This part joins a servo's horn to a plastic beam whose far end hooks a cup on a table robot. The servo swings the beam through 90° in a level plane.

Datum: the beam's end hole at the hook, X along the beam towards the servo.
- Beam: 7.4 mm wide, with upright holes every 8 mm from X 0 to X 80, sleeved for M3 wherever you choose to screw it. Its underside is free from X 28 on; hook parts fill the rest.
- Horn: axis at X 108, a 20 mm disc whose face is level with this part's underside. Two M3 threads 14 mm apart, which can be turned to any direction. The centre screw's head is 5.4 mm across and 1.6 mm high.
- Load: 0.54 N·m stall at the horn, and an arm of about 25 g.
- Quantity: one a year, used indoors.

A flat link does this job, so it is a laser-cut blank of 2 mm 5052 aluminium with no folds. It is 12.7 mm wide with round ends and runs from X 38 to X 121.

The horn's two screws lie along the strap, so the width stays constant and 4.6 mm of metal remains beyond the last hole. A 6.4 mm hole clears the centre screw, whose 1.6 mm head stays below the top face.

That hole is the weakest section. With 540 N·mm on a section modulus of 47 mm³ the stress is 12 MPa, far below what the alloy bears. The beam is held at X 48 and X 80; the 32 mm between the screws keeps it from turning on the strap.

The model, in CadQuery:

```python
"""Arm strap."""

import cadquery as cq

PITCH = 8
THICK_SHEET = 2
M3_CLEAR = 3.4
HORN_PCD = 14
ARM_REACH = 108
STRAP_W = 12.7
STRAP_START = 44
ARM_SCREW_HOLES = (6, 10)  # of the yellow beam, from its tip

strap_end = ARM_REACH + HORN_PCD / 2
screw_holes = [(k * PITCH, 0) for k in ARM_SCREW_HOLES]
horn_screws = [(ARM_REACH - HORN_PCD / 2, 0), (ARM_REACH + HORN_PCD / 2, 0)]

strap = (
    cq.Workplane("XY")
    .pushPoints([((STRAP_START + strap_end) / 2, 0)])
    .slot2D(strap_end - STRAP_START + STRAP_W, STRAP_W)
    .pushPoints([(ARM_REACH, 0)])
    .circle(3.2)
    .pushPoints(horn_screws + screw_holes)
    .circle(M3_CLEAR / 2)
    .extrude(THICK_SHEET)
)

result = strap
```
